Design the turning body that carries both arm servos of a desktop robot arm. Datum: turning axis at board level, x forward, y left. It bolts to a gear at z = 53 with M3 screws at x = ±21. A central M6 screw from below ends in a locknut that reaches up to z = 56.6 and must not turn.

The shoulder axis is at z = 96, along y, with a 4 mm steel pin. The main arm's fork leaves y = -12.8 to 3.0 free round the pin; its foot swings at 17 mm radius. Arm and crank together fill y = ±19.5 near the axis. Two standard servos face each other on this axis, cases upright, their ears' inner faces at y = ±31; each stalls at 1.08 N m. A levelling rod pivots on an M4 screw at x = -39, z = 115, its right face at y = -19.2, and pulls about 10 N. We need 300 a year for classrooms.

Both servos and the pin must share one axis, so disc, cheeks and lug are one PLA print, made disc down.

The disc is 77 mm across and rises to z = 72, which leaves 7 mm under the arm's foot. Two cheeks stand with inner faces at y = ±22.3, clear of the arm and crank by 2.8 mm. Each has a 41.2 x 20.5 mm servo window with four screw pilots.

The central lug fills the arm's fork with 0.3 mm of play a side. A 3.5 mm slot splits it into two bearings, each 5.85 mm long and reamed in one pass with the other. An ear on the right cheek carries the levelling rod, with most of the screw's head sunk into its outer side.

A hexagonal pocket in the underside holds the M6 nut. Disc and cheek feet are hollow, with sloped roofs that need no support inside. The ear and the windows do need supports.

CAD program (CadQuery, mm):

```python
"""Turret. About the base axis, at its working height."""

import math
import cadquery as cq

SHOULDER_Z = 96
EAR = (-39, 19)  # eye of the levelling rod's ear from the shoulder axis, in x and z
PLAY = 0.3  # between printed faces that slide
PIVOT_BORE = 4.03
M3_CLEAR = 3.4
M3_HEAD_BORE = 6.2
LEAD_IN = 0.4
NUT_PLAY = 0.25  # across the flats of a pocket
SKIN = 1.8  # over hollows
NUT = {3: (5.5, 2.4, 4), 4: (7, 3.2, 5), 6: (10, 5.2, 7)}
BALL_D = 6
SERVO_L, SERVO_W = 40.4, 20
SERVO_UP = 10
SERVO_NOSE = 10.1  # output from the nearer end
SERVO_MID = SERVO_NOSE - SERVO_L / 2
SERVO_EARS, SERVO_EAR_T = 54.5, 2.5
SERVO_RIB_W, SERVO_RIB_H = 1.2, 2  # on each ear
SERVO_HOLES = [(SERVO_MID + x * 49.5 / 2, y * 5) for x in (-1, 1) for y in (-1, 1)]
SERVO_PLAY = 0.5
WINDOW_L, WINDOW_W = 41.2, SERVO_W + SERVO_PLAY  # takes the 40.7 mm case of some makes too
SERVO_PILOT = 2.3
PLATE_TOP = 44
GROOVE_DEPTH = 2
BALL_Z = PLATE_TOP - GROOVE_DEPTH + BALL_D / 2
GEAR_Z, GEAR_T = BALL_Z + BALL_D / 2 - GROOVE_DEPTH, 7
GEAR_SCREWS = [(21, 0), (-21, 0)]
CENTRE_NUT_Z = GEAR_Z + GEAR_T - 3.4  # sunk, so that the screw passes its nylon ring
TURRET_Z = GEAR_Z + GEAR_T
TURRET_R, TURRET_TOP_R = 38.5, 33.5
SKIRT_TOP, DECK_Z, TURRET_TOP = 67, 72, 115.5
CHEEK_Y, CHEEK_FILLET, SEAT_Y = 22.3, 6, 31
GEAR_SCREW_Z = DECK_Z - 6.5
LUG_R, LUG_Y, LUG_GAP, LUG_BLEND = 15, (-12.5, 2.7), 3.5, 2.5
EAR_R, EAR_Y, EAR_SEAT_Y = 6, (-27.5, -19.5), -25


def spot(radius, degrees, about=(0, 0)):
    return about[0] + radius * math.cos(math.radians(degrees)), about[1] + radius * math.sin(math.radians(degrees))


def side(y, at=(0, 0)):
    """The workplane at y, with x and z as its axes; a positive extrusion runs toward -y."""
    return cq.Workplane("XZ", origin=(at[0], y, at[1]))


def contour(plane, circles):
    """The outline that a taut band makes round circles (x, y, r), taken anticlockwise; r = 0 is a corner, r < 0 a hollow."""
    spans = []
    for (ax, ay, ar), (bx, by, br) in zip(circles, circles[1:] + circles[:1]):
        out = math.degrees(math.atan2(by - ay, bx - ax) - math.acos((ar - br) / math.hypot(bx - ax, by - ay)))
        spans.append((spot(ar, out, (ax, ay)), spot(br, out, (bx, by)), out))
    outline = plane.moveTo(*spans[-1][1])
    for (x, y, r), (_, _, before), (leave, reach, after) in zip(circles, spans[-1:] + spans, spans):
        if r:
            sweep = (after - before) % 360 if r > 0 else -((before - after) % 360)
            outline = outline.threePointArc(spot(r, before + sweep / 2, (x, y)), leave)
        outline = outline.lineTo(*reach)
    return outline.close()


def block(width, height, y0, y1, z):
    """A block from y0 to y1, centred on x = 0 and on z."""
    return side(y0, (0, z)).rect(width, height).extrude(y0 - y1)


def bore(at, y0, y1):
    """A pivot's bore from y0 to y1, with a lead-in at each mouth."""
    r = PIVOT_BORE / 2
    section = [(0, y0), (r + LEAD_IN, y0), (r, y0 + LEAD_IN), (r, y1 - LEAD_IN), (r + LEAD_IN, y1), (0, y1)]
    return cq.Workplane("XY", origin=(at[0], 0, at[1])).polyline(section).close().revolve(360, (0, 0, 0), (0, 1, 0))


def turned(*points):
    """A solid of revolution about the base axis, from its section in x and z."""
    return cq.Workplane("XZ").polyline(points).close().revolve(360, (0, 0, 0), (0, 1, 0))


def turret_cells():
    """The hollows of the turret's disc and of the cheeks' feet, with roofs steep enough to need no supports"""
    floor, roof = TURRET_Z + 1.4, DECK_Z - 1
    near, far = 4.8, CHEEK_Y - 0.8
    eaves = roof - (far - near) / 2
    section = [(near, floor), (far, floor), (far, eaves), ((near + far) / 2, roof), (near, eaves)]
    disc = cq.Workplane("YZ").polyline(section).close().extrude(TURRET_R, both=True)
    near, far = CHEEK_Y + SKIN - 0.4, TURRET_R
    section = [(near, floor), (far, floor), (far, DECK_Z + 7), (near + 3, DECK_Z + 19), (near, DECK_Z + 16)]
    foot = cq.Workplane("YZ", origin=(SERVO_W / 2 + SKIN + 0.2, 0, 0)).polyline(section).close().extrude(9.5)
    cells = disc.union(foot).union(foot.mirror("YZ"))
    return cells.union(cells.mirror("XZ")).intersect(
        turned((8, TURRET_Z), (TURRET_R - SKIN, TURRET_Z), (TURRET_R - SKIN, SKIRT_TOP), (TURRET_TOP_R - SKIN, TURRET_TOP), (8, TURRET_TOP))
    )


def on_rim(edge):
    """Whether an edge belongs to the deck's edge or to a rim of a cheek."""
    mid = edge.positionAt(0.5)
    outer = mid.z > DECK_Z - 0.01 and math.hypot(mid.x, mid.y) > TURRET_TOP_R - 0.01
    inner = mid.z > SHOULDER_Z and abs(abs(mid.y) - CHEEK_Y) < 0.01
    return outer or inner


servo_z = SHOULDER_Z + SERVO_MID
turret = turned((0, TURRET_Z), (TURRET_R, TURRET_Z), (TURRET_R, SKIRT_TOP), (TURRET_TOP_R, TURRET_TOP), (0, TURRET_TOP))
turret = turret.cut(
    cq.Workplane("XY").box(2 * (TURRET_R + 1), 2 * CHEEK_Y, 60).edges("|X").fillet(CHEEK_FILLET).translate((0, 0, DECK_Z + 30))
)
turret = turret.intersect(
    contour(
        side(TURRET_R),
        [(-TURRET_R, TURRET_Z, 0), (TURRET_R, TURRET_Z, 0), (TURRET_R, 90, 0), (19, TURRET_TOP - 5, 5), (-19, TURRET_TOP - 5, 5), (-TURRET_R, 90, 0)],
    ).extrude(2 * TURRET_R)
)
# the deck's edge and both rims of each cheek are rounded
turret = turret.edges().filter(on_rim).fillet(1.5)

# ear of the levelling rod, on the right cheek
eye = (EAR[0], SHOULDER_Z + EAR[1])
ear = contour(
    side(-CHEEK_Y),
    [(*eye, EAR_R), (-52, 85, -23), (-27, 78, 0), (-13, 78, 0), (-13, TURRET_TOP, 0), (-17, TURRET_TOP + 20, -20)],
).extrude(-CHEEK_Y - EAR_Y[0])
ear = ear.union(side(EAR_Y[1], eye).circle(EAR_R).extrude(EAR_Y[1] - EAR_Y[0]))
turret = (
    turret.union(ear)
    .cut(side(EAR_SEAT_Y, eye).circle(4.2).extrude(EAR_SEAT_Y - EAR_Y[0]))
    .cut(bore(eye, EAR_SEAT_Y, EAR_Y[1]))
)

# twin lug for the shoulder pin
gap = sum(LUG_Y) / 2 - LUG_GAP / 2, sum(LUG_Y) / 2 + LUG_GAP / 2
lug = (
    contour(side(LUG_Y[1]), [(0, SHOULDER_Z, LUG_R), (-LUG_R + 2, DECK_Z, 0), (LUG_R - 2, DECK_Z, 0)])
    .extrude(LUG_Y[1] - LUG_Y[0])
    .faces("<Y or >Y")
    .edges("not <Z")
    .fillet(1.5)
    .cut(block(2 * LUG_R + 2, 30, *gap, SHOULDER_Z - 9 + 15))
)
foot = cq.selectors.BoxSelector((-LUG_R, LUG_Y[0] - 0.1, DECK_Z - 0.01), (LUG_R, LUG_Y[1] + 0.1, DECK_Z + 0.01))
turret = (
    turret.union(lug)
    .edges(foot)
    .fillet(LUG_BLEND)
    .cut(bore((0, SHOULDER_Z), LUG_Y[0], gap[0]))
    .cut(bore((0, SHOULDER_Z), gap[1], LUG_Y[1]))
)

# seats and windows of the two standard servos
sill, lintel = DECK_Z + 4, servo_z + WINDOW_L / 2
for hand in (1, -1):
    turret = (
        turret.cut(block(WINDOW_W, 70, hand * SEAT_Y, hand * 45, servo_z - SERVO_EARS / 2 - SERVO_PLAY + 35))
        .cut(block(WINDOW_W, WINDOW_L, hand * (SEAT_Y + SERVO_EAR_T - SERVO_UP - 0.4), hand * 45, servo_z))
        .cut(block(WINDOW_W, lintel - sill, hand * (CHEEK_Y - 2), hand * 45, (sill + lintel) / 2))
        .cut(block(SERVO_RIB_W + 0.8, SERVO_EARS, hand * (SEAT_Y - SERVO_RIB_H - PLAY), hand * SEAT_Y, servo_z))  # for the ears' ribs
        .cut(
            side(hand * SEAT_Y)
            .pushPoints([(x, SHOULDER_Z + up) for up, x in SERVO_HOLES])
            .circle(SERVO_PILOT / 2)
            .extrude(hand * (SEAT_Y - CHEEK_Y - 1))
        )
    )
turret = turret.cut(turret_cells())

# trap for the centre locknut, and the large gear's screws
base = cq.Workplane("XY", origin=(0, 0, TURRET_Z))
turret = turret.cut(
    base.polygon(6, 2 * (NUT[6][0] + NUT_PLAY) / math.sqrt(3)).extrude(CENTRE_NUT_Z + NUT[6][2] + 0.5 - TURRET_Z)
)
turret = turret.cut(cq.Workplane("XY", origin=(0, 0, TURRET_Z)).circle(3.3).extrude(NUT[6][2] + 3))
turret = (
    turret.copyWorkplane(cq.Workplane("XY", origin=(0, 0, DECK_Z)))
    .pushPoints(GEAR_SCREWS)
    .cboreHole(M3_CLEAR, M3_HEAD_BORE, DECK_Z - GEAR_SCREW_Z, DECK_Z - TURRET_Z)
)

result = turret
```
